Both legs of a worn walking trainer hang from this member, which ties them to a plate at the wearer's back; each hip loads it with 52 N m at every step and 120 N m at the peak, often in opposite senses. From the middle of the hip line, two upright 22 mm stems stand 230 mm to either side, with shoulders bearing at 158 mm height and caps at 190 mm, and a 5 mm pin, 19 mm behind each stem, rises 3.6 mm above the shoulder and swings 15° each way. The plate's face is 106 mm to the rear, with M6 screws at 24 and 58 mm either side, 166 and 182 mm high. Belt straps pull on M5 pairs 210 mm out, 14 mm back, at those heights; lower straps on pairs at 138 and 154 mm, 98 mm back, from above; a cover's M3 sits at 108 mm, 166 mm high. Covers leave 208.5 to 249.5 mm at the sides. 50 a year.

The hips twist this part against each other, so any joint in the middle would work loose. I make it in one piece, cut from 7075 plate by water jet, with no heat to soften or crack its edges, and milled from both faces.

The stems fix the height at 32 mm. The rear beam is 14 mm thick: at 120 N m its plain section sees about 120,000 / (0.25 × 32 × 14²) = 77 MPa of shear. At the screw holes I estimate 115 MPa at the lasting torque, against some 160 that 7075 bears for good; that is to be tested. The beam sweeps forward in wide bends into arms about 31 mm across, which end in 34 mm bosses round the stems.

An arc slot 4 mm deep in the underside, behind each stem, takes the pin, and its ends limit the turning. The M6 threads go right through the beam. The strap threads are blind, and a flat on each arm's inner side seats the belt's.

The model, in CadQuery:

```python
"""Waist yoke. In one piece, since the two hips twist it against each other at every step: 115 MPa at its holes at rated torque, where 7075 bears 160 for good."""

import math
import cadquery as cq

PITCH = {2: 0.4, 2.5: 0.45, 3: 0.5, 4: 0.7, 5: 0.8, 6: 1, 8: 1.25, 10: 1.5}
HALF = 230  # middle of the waist to the middle of a stem
TOE_RANGE = 15
ARM_Z, ARM_H, ARM_FRONT, ARM_BACK, ARM_BOSS = 158, 32, 92, 106, 17
ARM_BOLTS = [(x, z) for x in (24, 58) for z in (-8, 8)]
STEM_D = 22
TOE_PIN_R = 19
BAND_IN = 206
BAND_OUT = 252
BAND_FRONT = 88
BAND_BACK = 117
BAND_R_IN = 68
BAND_R_OUT = 111
BAND_SCREW_X, ARM_SCREW_Z = 108, 166
LOWER_STRAP_AT = (146, 98)
BELT_AT = (14, 174)
ANCHOR_STEP = 8
SLEEVE_SHORT = 4
ANCHOR_TAP = 12.5


def tapped(body, face, points, d, depth):
    """A blind thread and the drilled hole under it."""
    body = body.copyWorkplane(face).pushPoints(points).hole(d, depth)
    return body.copyWorkplane(face).pushPoints(points).hole(d - PITCH[d], depth + 3 * PITCH[d])


def around_stem(r, angle):
    """A point at radius r from the middle of the stem."""
    return HALF + r * math.cos(math.radians(angle)), r * math.sin(math.radians(angle))


INNER_BEND, OUTER_BEND = (BAND_IN - BAND_R_IN, BAND_FRONT - BAND_R_IN), (BAND_OUT - BAND_R_OUT, BAND_BACK - BAND_R_OUT)
ARM_MID = ARM_Z + ARM_H / 2
BELT_PAD_X = BAND_IN + SLEEVE_SHORT
BELT_THREADS = [(BELT_AT[1] + s * ANCHOR_STEP, BELT_AT[0]) for s in (1, -1)]  # z, y
LOWER_THREADS = [(LOWER_STRAP_AT[0] + s * ANCHOR_STEP, LOWER_STRAP_AT[1]) for s in (1, -1)]
YOKE_THREADS = [(3, BAND_SCREW_X, ARM_SCREW_Z), *((6, x, ARM_MID + z) for x, z in ARM_BOLTS)]
TOE_SLOT_DEEP = 4
TOE_PIN = (5, 10)

inner, outer = ARM_FRONT - INNER_BEND[1], ARM_BACK - OUTER_BEND[1]
bottom = cq.Workplane("XY", origin=(0, 0, ARM_Z))
top = cq.Workplane("XY", origin=(0, 0, ARM_Z + ARM_H))
back = cq.Workplane("ZX", origin=(0, ARM_BACK, 0))
belt_pad = cq.Workplane("ZY", origin=(BELT_PAD_X, 0, 0))

arm = (
    bottom.moveTo(0, ARM_BACK)
    .lineTo(OUTER_BEND[0], ARM_BACK)
    .tangentArcPoint((OUTER_BEND[0] + outer, OUTER_BEND[1]), relative=False)
    .lineTo(BELT_PAD_X, 0)
    .lineTo(INNER_BEND[0] + inner, INNER_BEND[1])
    .tangentArcPoint((INNER_BEND[0], ARM_FRONT), relative=False)
    .lineTo(0, ARM_FRONT)
    .close()
    .extrude(ARM_H)
)
boss = (
    bottom.moveTo(HALF, ARM_BOSS)
    .lineTo(BELT_PAD_X, ARM_BOSS)
    .lineTo(BELT_PAD_X, 0)  # flat for the belt
    .tangentArcPoint((BELT_PAD_X + ARM_BOSS, -ARM_BOSS), relative=False)
    .lineTo(HALF, -ARM_BOSS)
    .tangentArcPoint((HALF, ARM_BOSS), relative=False)
    .close()
    .extrude(ARM_H)
)
yoke = (
    arm.union(boss)
    .edges("|Z")
    .edges(cq.selectors.BoxSelector((HALF, 5, ARM_Z), (HALF + ARM_BOSS, 20, ARM_Z + ARM_H)))
    .fillet(8)
)
yoke = yoke.copyWorkplane(top).pushPoints([(HALF, 0)]).hole(STEM_D)
yoke = yoke.edges("%CIRCLE").filter(lambda e: abs(e.radius() - STEM_D / 2) < 1e-3).chamfer(0.6)

short = math.degrees(0.2 / TOE_PIN_R)
start, end = 90 - TOE_RANGE + short, 90 + TOE_RANGE - short
r_in, r_out = TOE_PIN_R - (TOE_PIN[0] + 0.4) / 2, TOE_PIN_R + (TOE_PIN[0] + 0.4) / 2
toe_slot = (
    bottom.moveTo(*around_stem(r_out, start))
    .threePointArc(around_stem(r_out, 90), around_stem(r_out, end))
    .tangentArcPoint(around_stem(r_in, end), relative=False)
    .threePointArc(around_stem(r_in, 90), around_stem(r_in, start))
    .tangentArcPoint(around_stem(r_out, start), relative=False)
    .close()
    .extrude(TOE_SLOT_DEEP)
)
yoke = yoke.cut(toe_slot)

for d, x, z in YOKE_THREADS:
    yoke = yoke.copyWorkplane(back).pushPoints([(z, x)]).hole(d, ARM_BACK - ARM_FRONT)
yoke = tapped(yoke, belt_pad, BELT_THREADS, 5, ANCHOR_TAP)
yoke = tapped(yoke, top, LOWER_THREADS, 5, ANCHOR_TAP)

result = yoke.mirror("YZ", union=True)
```
